An enclosed motor is cooled by a fan on the rear of its shaft, under a cowl. The fan draws air through a grille in the cowl's back and sends it forwards over the motor's fins. The motor runs at about 1,400 rpm in either direction, in halls up to 40 °C, and gets wet.

Measured from the face of the inner circlip, away from the motor:

- Shaft 15 mm, with a 5 x 5 x 14 key and a second circlip at 18.2 mm.
- The motor's end shield comes to within 3 mm in front of zero.
- Inside of the cowl's back at 51.8 mm; its grille lies within a 49 mm radius.
- Cowl walls 143.6 mm apart inside, drawing in to about 139 mm at 42 mm out.
- It must not rattle on the shaft.

3,000 fans a year.

Because the motor reverses, the nine blades are straight and radial and move air equally well both ways. They stand on a 2.5 mm disc on the motor side and face the grille. They start 19 mm from the axis, which leaves an open eye for the incoming air.

The fan is 124 mm across and 42 mm deep. That leaves over 7 mm to the cowl at the side and nearly 10 mm at the back. The rim runs at π × 0.124 × 1,400/60 = 9 m/s, a light load for polypropylene, which also shrugs off water. Injection moulding makes hub, disc and blades in one shot, with draft and no undercuts. Only the bore is finished afterwards: it is moulded at 14 mm, widening to 14.4 mm at the grille end, and then bored parallel to size.

The hub is 18 mm long, to sit between the circlips. Its bore is 14.8 mm and its keyway 0.2 mm narrower than the key at the disc end, so both grip and nothing rattles. The hub's wall swells outwards around the keyway, where it would otherwise be thinnest.

CAD program (build123d, mm):

```python
"""Fan."""

from build123d import *

FAN_GRIP = 0.2
CLIP15 = (15, 14.3, 1, 2.2)
KEY5 = (5, 5, 14, 3, 2.3)
FAN_D = 124
FAN_HUB = 18
FAN_HEIGHT = 42
FAN_BLADES = 9


def turned(profile, radius=0):
    """The solid of a closed profile of (radius, z) about Z."""
    with BuildPart(mode=Mode.PRIVATE) as part:
        with BuildSketch(Plane.XZ) as sketch:
            Polygon(*profile, align=None)
            if radius:
                fillet(sketch.vertices().filter_by(lambda v: v.X > 0), radius)
        revolve(axis=Axis.Z)
    return part.part


def fan_moulding():
    with BuildPart(mode=Mode.PRIVATE) as blade:
        with BuildSketch(Plane.XY.offset(2.5)):
            Rectangle(FAN_D / 2 - 20, 2.6)
        extrude(amount=FAN_HEIGHT - 2.5, taper=0.75)
    with BuildPart(mode=Mode.PRIVATE) as fan:
        add(turned([(7, 0), (FAN_D / 2, 0), (FAN_D / 2 - 0.1, 2.5), (12.3, 2.5), (12, FAN_HUB), (7.2, FAN_HUB)]))
        with BuildSketch():  # the hub's wall goes round the keyway
            with Locations((11, 0)):
                RectangleRounded(7, 13, 3)
        extrude(amount=FAN_HUB, taper=1)
        with PolarLocations(FAN_D / 4 + 9, FAN_BLADES):
            add(blade.part)
        with BuildSketch():  # the keyway grips its key
            Rectangle(CLIP15[0] / 2 + KEY5[4], KEY5[0] - FAN_GRIP, align=(Align.MIN, Align.CENTER))
        extrude(amount=FAN_HUB, taper=-0.6, mode=Mode.SUBTRACT)
    return fan.part


with BuildPart() as fan:
    add(fan_moulding())
    Hole((CLIP15[0] - FAN_GRIP) / 2)

result = fan.part
```
